Cameras look down into bins from the roof of a robot cell. Each camera's plate lies across two short roof members; design that member.

It spans between two parallel beams whose facing sides are 545 mm apart. Each beam offers an M8 screw on the member's centre line at either end. All the roof's bars are 45 mm square with 10 mm T-slots, and tops and undersides must be flush. Measured from the member's middle, the plate is screwed down on top at 190 mm either way with M8 slot nuts. On five of a cell's six members, another 45 mm bar butts on at the middle of one side, with an M8 thread in its end; its screw must be reached from the opposite side. Under that screw's head lies a steel plate, 18 mm along the slot, 20 mm across it and 3 mm thick, which spreads the screw's 14 kN over the slot's lips. Plate and camera weigh about 6 kg, shared by two members. The picture must not shift, so sag has to stay under 0.1 mm. The yearly number is 900.

Flush faces and slot nuts point to the same 45 mm slotted profile as the neighbouring bars, in 6063-T6. I saw it to 545 mm, drill it and anodise it. The plate's nuts then fit anywhere along the top slot, with no holes to place.

The 6.8 mm core bore is already an M8 tapping size, so each end is simply threaded 22 mm deep. For the bar that butts on, a 14.5 mm hole goes in from the opposite face, 37 mm deep. It lets the screw's head and the key through and stops short of the far slot's lips, which the head has to clamp through the steel plate. The plate is slid in from the member's end before the beams close it. It bears on 18 x (20 - 10.2) = 176 mm² of the lips, so 14 kN presses with 80 N/mm². The bare head would find only about 25 mm² and crush them.

Stiffness is ample. With 30 N at the middle and a second moment of about 150,000 mm⁴, the bar sags 30 x 545³ / (48 x 69,000 x 150,000) = 0.01 mm.

CAD program (build123d, mm):

```python
"""Bearer, drawn along z from one end, so the brief's middle is at z = 272.5.

The bar that butts on meets the +y side; top and underside face along x.
"""

from collections import namedtuple
from functools import cache
from build123d import *

X, Y, Z = Vector(1, 0, 0), Vector(0, 1, 0), Vector(0, 0, 1)
PITCH = {3: 0.5, 4: 0.7, 5: 0.8, 6: 1, 8: 1.25, 10: 1.5, 12: 1.75, 16: 2}  # ISO metric coarse
BAR, SLOT, LIP, CORE_BORE, ACCESS = 45, 10.2, 4.5, 6.8, 14.5  # profile 45, slot 10
HALF = BAR / 2
REAR_BAY = 635
REAR_RAIL_L = REAR_BAY - 2 * BAR
Holes = namedtuple("Holes", "points way d depth kind", defaults=["drill"])  # kind: drill, tap, ream or spot (flat bottom)


def plane(point, way, x=None):
    return Plane(origin=point, z_dir=way, x_dir=x or (Y if abs(Vector(way).X) > 0.9 else X))


def grid(w, h, x=0, y=0):
    return [(x + i * w / 2, y + j * h / 2) for i, j in ((-1, -1), (1, -1), (1, 1), (-1, 1))]


def turned(on, *profile):
    """A body of revolution about the plane's normal, from (radius, height) corners."""
    return Solid.revolve(Face(Wire.make_polygon([(r, 0, z) for r, z in profile])), 360, Axis.Z).moved(on.location)


def drill(*groups):
    """Takes holes out of the part that is being built. A thread is drawn at its major diameter, with the tap drill running on under it."""
    for points, way, d, depth, kind in groups:
        r, end = ((d - PITCH[d]) / 2, depth + 2.5 * PITCH[d]) if kind == "tap" else (d / 2 - 0.1, depth + 0.5) if kind == "ream" else (d / 2, depth)
        step = [(r, -depth), (r, -end)] if end > depth else []
        add([turned(plane(p, way), (0, 0), (d / 2, 0), (d / 2, -depth), *step, (0, -end - (0 if kind == "spot" else 0.364 * r))) for p in points], mode=Mode.SUBTRACT)


def profile_outline():
    """Profile 45 with four 10 mm slots: the outside, against the clock."""
    side = [(HALF - 1.5, -HALF), (HALF, 1.5 - HALF), (HALF, -SLOT / 2), (HALF - LIP, -SLOT / 2), (HALF - LIP, -10.3), (12, -10.3), (8.3, -6.5),
            (8.3, 6.5), (12, 10.3), (HALF - LIP, 10.3), (HALF - LIP, SLOT / 2), (HALF, SLOT / 2)]
    return [p for turn in (lambda x, y: (x, y), lambda x, y: (-y, x), lambda x, y: (-x, -y), lambda x, y: (y, -x)) for p in (turn(*q) for q in side)]


PROFILE_VOID, PROFILE_VOID_AT = 8, 32.8
Bar = namedtuple("Bar", "length ends access")  # tapped ends; access: (place along it, the side on which another bar is screwed to it)
BEARER = Bar(REAR_RAIL_L, (0, 1), [(REAR_RAIL_L / 2, Y)])
END_THREAD = 22


def bar_holes(bar):
    return [*(Holes([Z * at - side * HALF], -side, ACCESS, 37) for at, side in bar.access),
            *(Holes([Z * bar.length * end], Z if end else -Z, 8, END_THREAD, "tap") for end in bar.ends)]


def profile_bar(bar):
    with BuildPart() as length:
        with BuildSketch():
            Polygon(*profile_outline(), align=None)
            Circle(CORE_BORE / 2, mode=Mode.SUBTRACT)
            with Locations(*grid(PROFILE_VOID_AT, PROFILE_VOID_AT)):
                Rectangle(PROFILE_VOID, PROFILE_VOID, mode=Mode.SUBTRACT)
        extrude(amount=bar.length)
        drill(*bar_holes(bar))
    return length.part


@cache
def make_bearer():
    return profile_bar(BEARER)


result = make_bearer()
```
